This is the white nose cover below a robot's scanner slot; 800 a year. Datum: drive axle's middle on the floor; x forward, z up.

- It stands on the frame plate (top z 104) and may not rise above z 120, where the scan begins. Caster wheels swing below, up to z 76.
- M4 screws at (120, ±153) and (200, ±73) clamp the shell's foot on top of it; 2.9 mm tapping screws come from below at (256, ±50).
- It follows the shell: sides near y ±194.5, front bowed to radius 1100, x 300 at the top and at most 320 below. The shell's own skirt ends at x 92, and the inner edge of its foot runs from (92, ±173) to (177, ±88).
- Posts 25 square stand at (218.5, ±39.5). The scanner, 50 square, stands at (270, 0), already fitted.
- Two cameras, 60 x 17, look out near (296.5, ±100, 105.5), turned 8 degrees outward and aimed 18 up, with a 63 degree view in height. Each needs a 1.5 mm acrylic pane.

It gets shoe knocks.

A bowed, visible cover with bosses suits moulding in ABS, which takes knocks. The wall is 3 mm, and the upright faces have 0.55 degrees of draft. It is moulded face up and parted at its lower edge, z 79, which clears the casters by 3.

The front slopes from x 300 at the top to 319 at the foot. Each camera gets a recess 102 wide that leans back 28 degrees, so the pane faces upward like the camera. The recess is open at the top and stands on a ledge at z 93, so the mould needs no slide. The slanted windows would need one, so they are milled afterwards: a 66 x 15 rebate for the pane and a 62 x 11 opening.

Four bosses reach down to the plate and take the clamping force. Moulded holes scatter by perhaps 0.22%, or 0.67 over 306 mm, so the holes are 4.8 for M4.

A 52 mm square hole lets the lip drop over the fitted scanner. The rear edge is cut out round the posts.

The part in CadQuery (millimetres):

```python
"""Lip."""

import math
import cadquery as cq

SIDES = (1, -1)  # left, right
HALF = 195
FRONT = 319
SKIRT_Z = 79
SLOT_Z = 120
RIM_Z = 312
SLOT_FRONT = 300  # the front leans back to here at the top
BOW_R, CORNER_R = 1100, 30
LIP_T = 3
DRAFT = 0.55  # degrees on the upright walls
SLOT_END = 92  # the slot's back walls run in from here at 45 degrees
LIP_SEAM = 0.3  # the lip is a moulding of its own
FOOT_X, FOOT_INSET = 177, 22  # floor behind the slot's walls
FOOT_SCREWS = [(x, s * y) for s in SIDES for x, y in ((120, 153), (200, 73))]
SHELL_HOLE = 4.8
LIP_SCREWS = [(256, s * 50) for s in SIDES]
COVER_GAP = 0.8
CAMERA_AT, CAMERA_TILT, CAMERA_YAW = (296.5, 100, 105.5), 28, 8  # the left window's middle, how far it leans back and how far it turns outward
FACET_W, FACET_Z = 102, 93  # each recess stands on a ledge, and is deepest at its outer wall
WINDOW, WINDOW_T, WINDOW_LAP = (66, 15), 1.5, 2
LIDAR_X = 270
LIDAR_HOLE = 52
UPRIGHT = 25
UPRIGHT_AT = (218.5, 39.5)
BASE_Z = 100
BASE_T = 4
FLOOR_Z = BASE_Z + BASE_T


def tan(degrees):
    return math.tan(math.radians(degrees))


def mirrored(half):
    """A whole outline from the half on the left."""
    return [*half, *((x, -y) for x, y in reversed(half))]


def plan(half, front, rear, inset=0.0):
    """The body's outline from above: bowed front, straight sides, round corners."""
    r, bow, y = CORNER_R - inset, BOW_R - inset, half - CORNER_R
    front, rear, half = front - inset, rear + inset, half - inset
    turn = math.asin(y / (bow - r))
    blend = (front - bow + bow * math.cos(turn), bow * math.sin(turn))
    corner = front - bow + (bow - r) * math.cos(turn)
    return (
        cq.Workplane("XY")
        .moveTo(blend[0], -blend[1])
        .threePointArc((front, 0), blend)
        .radiusArc((corner, half), -r)
        .lineTo(rear + r, half)
        .radiusArc((rear, y), -r)
        .lineTo(rear, -y)
        .radiusArc((rear + r, -half), -r)
        .lineTo(corner, -half)
        .radiusArc((blend[0], -blend[1]), -r)
        .close()
        .val()
    )


def polygon(points):
    return cq.Wire.makePolygon([cq.Vector(x, y, 0) for x, y in points], close=True)


def grown(points, by):
    """A polygon's corners with all its sides moved outward."""
    area = sum(a[0] * b[1] - b[0] * a[1] for a, b in zip(points, points[1:] + points[:1]))
    return beside([points[-1], *points, points[0]], -math.copysign(1, area) * by)[1:-1]


def beside(points, by):
    """A run of points moved to its left."""
    lefts = [cq.Vector(a[1] - b[1], b[0] - a[0], 0).normalized() for a, b in zip(points, points[1:])]
    shifts = [(a + b) * (1 / (1 + a.dot(b))) for a, b in zip([lefts[0], *lefts], [*lefts, lefts[-1]])]
    return [(p[0] + by * s.x, p[1] + by * s.y) for p, s in zip(points, shifts)]


def lofted(*sections):
    """A ruled solid through (z, outline) sections."""
    wires = [outline.translate(cq.Vector(0, 0, z)) for z, outline in sections]
    return cq.Workplane(obj=cq.Solid.makeLoft(wires, True))


def drafted(points, z0, z1, sign=1):
    """A prism that is true at z0 and narrows (sign 1) or widens (sign -1) toward z1 by the draft."""
    return lofted((z0, polygon(points)), (z1, polygon(grown(points, -sign * abs(z1 - z0) * tan(DRAFT)))))


def rectangle(x0, x1, y0, y1):
    return [(x0, y0), (x1, y0), (x1, y1), (x0, y1)]


def turned(profile):
    """A solid of revolution about z from (radius, z) corners."""
    return cq.Workplane("XZ").polyline(profile).close().revolve(360, (0, 0, 0), (0, 1, 0))


def side_y(z):
    return HALF + (z - (SKIRT_Z + RIM_Z) / 2) * tan(DRAFT)


def lip_plan(z, inset=0.0):
    slope = (FRONT - SLOT_FRONT) / (SLOT_Z - SKIRT_Z)
    front = SLOT_FRONT + (SLOT_Z - z) * slope - inset * (math.hypot(1, slope) - 1)
    return plan(side_y(2 * SLOT_Z - z), front, 0, inset)


BEYOND = 15  # cutters reach so far past the body
WEDGE = SLOT_END + HALF  # x + |y| on the slot's back walls
UPRIGHT_X = (UPRIGHT_AT[0] - UPRIGHT / 2, UPRIGHT_AT[0] + UPRIGHT / 2)
UPRIGHT_Y = (UPRIGHT_AT[1] - UPRIGHT / 2, UPRIGHT_AT[1] + UPRIGHT / 2)


def camera_place(body, s):
    """Upright, at the window's middle, x square to the recess."""
    return body.rotate((0, 0, 0), (0, 0, 1), s * CAMERA_YAW).translate((CAMERA_AT[0], s * CAMERA_AT[1], CAMERA_AT[2]))


def facet(s, wall=0.0):
    """The recess round a window, or with wall its bulge on the inside."""
    sections = []
    for z, flare in ((FACET_Z - wall - CAMERA_AT[2], 0), (SLOT_Z + 1 - CAMERA_AT[2], 1)):
        back, half = -z * tan(CAMERA_TILT) - wall * math.hypot(1, tan(CAMERA_TILT)), FACET_W / 2 + wall + flare
        sections.append((z, polygon(rectangle(back, 2 * BEYOND, -half, half))))
    return camera_place(lofted(*sections), s)


def lip_room():
    """The lip's hollow underside, less its screw bosses."""
    room = lofted((SKIRT_Z - 1, lip_plan(SKIRT_Z - 1, LIP_T)), (SLOT_Z - LIP_T, lip_plan(SLOT_Z - LIP_T, LIP_T)))
    for s in SIDES:
        room = room.cut(facet(s, LIP_T))
    h = SLOT_Z - FLOOR_Z
    for places, d in ((FOOT_SCREWS, 8.5), (LIP_SCREWS, 6.4)):
        boss = turned([(0, 0), (d / 2, 0), (d / 2 + h * tan(1), h), (0, h)])
        for x, y in places:
            room = room.cut(boss.translate((x, y, FLOOR_Z)))
    return room


def lip_pins():
    """The bosses' holes: four for M4 screws, two blind ones for tapping screws."""
    h = SLOT_Z - FLOOR_Z
    through = turned([(0, -1), (SHELL_HOLE / 2 + h * tan(DRAFT), -1), (SHELL_HOLE / 2, h), (0, h)])
    blind = turned([(0, -1), (1.2, -1), (1.2 - 11 * tan(DRAFT), 10), (0, 10)])
    return [through.translate((x, y, FLOOR_Z)) for x, y in FOOT_SCREWS] + [blind.translate((x, y, FLOOR_Z)) for x, y in LIP_SCREWS]


def lip_cuts():
    """What is open from above: all behind the floor's edge, the uprights' notch, the lidar's hole and the facets."""
    edge = [(SLOT_END + LIP_SEAM, HALF + BEYOND), (SLOT_END + LIP_SEAM, HALF - FOOT_INSET), (FOOT_X, WEDGE - FOOT_INSET - FOOT_X),
            (FOOT_X, UPRIGHT_Y[1] + COVER_GAP), (UPRIGHT_X[1] + COVER_GAP, UPRIGHT_Y[1] + COVER_GAP)]
    h = LIDAR_HOLE / 2
    return [drafted(mirrored([(-BEYOND, HALF + BEYOND), *edge]), SKIRT_Z - 1, SLOT_Z + 1, -1),
            drafted(rectangle(LIDAR_X - h, LIDAR_X + h, -h, h), SLOT_Z - LIP_T - 1, SLOT_Z + 1, -1), *(facet(s) for s in SIDES)]


lip = lofted((SKIRT_Z, lip_plan(SKIRT_Z)), (SLOT_Z, lip_plan(SLOT_Z)))
for opening in [lip_room(), *lip_cuts(), *lip_pins()]:
    lip = lip.cut(opening)

# On the facet, z square to it and outward.
window_plane = cq.Plane(origin=(0, 0, 0), xDir=(0, 1, 0), normal=(1, 0, tan(CAMERA_TILT)))
for s in SIDES:  # a rebate for the pane, and the opening behind it
    for lap, depth in ((0, WINDOW_T), (WINDOW_LAP, LIP_T + 1)):
        window = cq.Workplane(window_plane).slot2D(WINDOW[0] - 2 * lap, WINDOW[1] - 2 * lap).extrude(-depth)
        lip = lip.cut(camera_place(window, s))

result = lip
```
